In the palm of a toy robot hand a 5 mm blue LED shines out of a shallow dish, and it needs a cover that spreads the light and looks like a glowing core. Heights count from the dish's floor. The cover sits in a round recess 25.4 mm in diameter, whose wall rises 1.9 mm. Two holes go through the 1.7 mm thick floor, 9.6 mm to either side of the centre, to hold it; each is 3.5 mm wide, with four narrow lands that leave 3.37 mm between them. The LED's dome stands 1.5 mm above the floor in the middle. Children press the cover in and prise it out by hand. 30,000 a year.

The light has to pass, so this is the clear grade of ABS, tinted blue. A disc of 25 mm leaves 0.2 mm all round in the recess. It rises in steps to 6.5 mm at the centre, where the underside is 5.1 mm up and clears the LED by 3.6 mm. The wall is near 1.4 mm, with 2 mm at the inner step and 2.2 mm under the bumps. A solid peg would be 3.4 mm thick, and the face would sink over it and glow unevenly. So each peg has a 1.8 mm bore, 3.4 mm deep from its tip, which leaves 0.8 mm of wall round it and 1.5 mm over it. Where a peg meets the rim, down in the recess, the two are 2 mm thick together.

Sixteen small raised bumps in two rings break up the light. Two 3.4 mm pegs, 1.7 mm long, plug into the dish and end flush with its underside. The lands in its holes grip them by 0.03 mm.

The rim is 2.4 mm high, so its top stands 0.5 mm above the recess's wall. The mould parts there and the gate sits just below that edge, where its mark can't touch the wall. But the rim's side is upright and alone gives a fingernail nothing to lift. So a tab, 1.4 mm thick, is rooted on the rim's full 1.3 mm width and reaches 2.5 mm out from it over the wall. Its underside is at 2.4 mm, level with the parting, which leaves 2.4 - 1.9 = 0.5 mm for the nail. It stands opposite the gate and a quarter turn from the pegs, so that it lifts both together. There it fits between two bumps, 5.2 mm wide at its root and 7 mm at its end; at 8 mm it would run into them.

CAD program (CadQuery, mm):

```python
"""Lens."""

import cadquery as cq

STUD_H = 1.7
SEAM = 0.1
LEAD_IN = 0.4


def turned(*side):
    """A solid about Z from the (radius, z) points of its side."""
    return (
        cq.Workplane("XZ")
        .polyline([(0, side[0][1]), *side, (0, side[-1][1])])
        .close()
        .revolve(360, (0, 0, 0), (0, 1, 0))
        .val()
    )


LENS_D = 25
LENS_RIM = 2.4
LENS_PEGS = 19.2
PEG_D = 3.4
PEG_BORE = 1.8
BORE_L = 3.4
TAB_L = 2.5
TAB_T = 1.4
TAB_ARC = 27  # degrees: it fits between two bumps

r = LENS_D / 2
tab = (  # a fingernail lifts it; its underside is level with the parting
    cq.Workplane("XZ")
    .polyline([
        (r - 1.3, LENS_RIM),
        (r + TAB_L, LENS_RIM),
        (r + TAB_L - SEAM, LENS_RIM + TAB_T),
        (r - 1.3 + SEAM, LENS_RIM + TAB_T),
    ])
    .close()
    .revolve(TAB_ARC, (0, 0, 0), (0, 1, 0))
    .rotate((0, 0, 0), (0, 0, 1), 90 - TAB_ARC / 2)
)

part = (
    cq.Workplane("XZ")
    .polyline([
        (r - 1.3, 0), (r, 0), (r, LENS_RIM), (9, 3.4), (8.4, 4.2),
        (4.6, 4.4), (4, 5.6), (2.6, 6.3), (0, 6.5), (0, 5.1),
        (2, 4.9), (3.2, 3), (7.6, 2.8), (8.2, 2.1), (r - 1.3, 1.2),
    ])
    .close()
    .revolve(360, (0, 0, 0), (0, 1, 0))
)

petal = cq.Solid.makeCone(1.6, 1.3, 1.4)
petals = (
    cq.Workplane("XY", origin=(0, 0, 3.6))
    .polarArray(6.4, 0, 360, 8)
    .eachpoint(lambda loc: petal.moved(loc), True)
)
bump = cq.Solid.makeCone(1.4, 1.2, 1.4)
bumps = (
    cq.Workplane("XY", origin=(0, 0, 2.2))
    .polarArray(10.6, 22.5, 360, 8)
    .eachpoint(lambda loc: bump.moved(loc), True)
)

peg = turned(
    (PEG_D / 2 - LEAD_IN / 2, -STUD_H),
    (PEG_D / 2, LEAD_IN / 2 - STUD_H),
    (PEG_D / 2, 0),
    (PEG_D / 2 + SEAM, 2.4),
)
bore = turned((PEG_BORE / 2, -STUD_H), (PEG_BORE / 2 - SEAM / 2, BORE_L - STUD_H))
peg_points = cq.Workplane("XY").rarray(LENS_PEGS, 1, 2, 1)
pegs = peg_points.eachpoint(lambda loc: peg.moved(loc), True)
bores = peg_points.eachpoint(lambda loc: bore.moved(loc), True)

result = (
    part.union(petals)
    .union(bumps)
    .union(pegs)
    .cut(bores)  # keeps the face from sinking
    .union(tab)
)
```
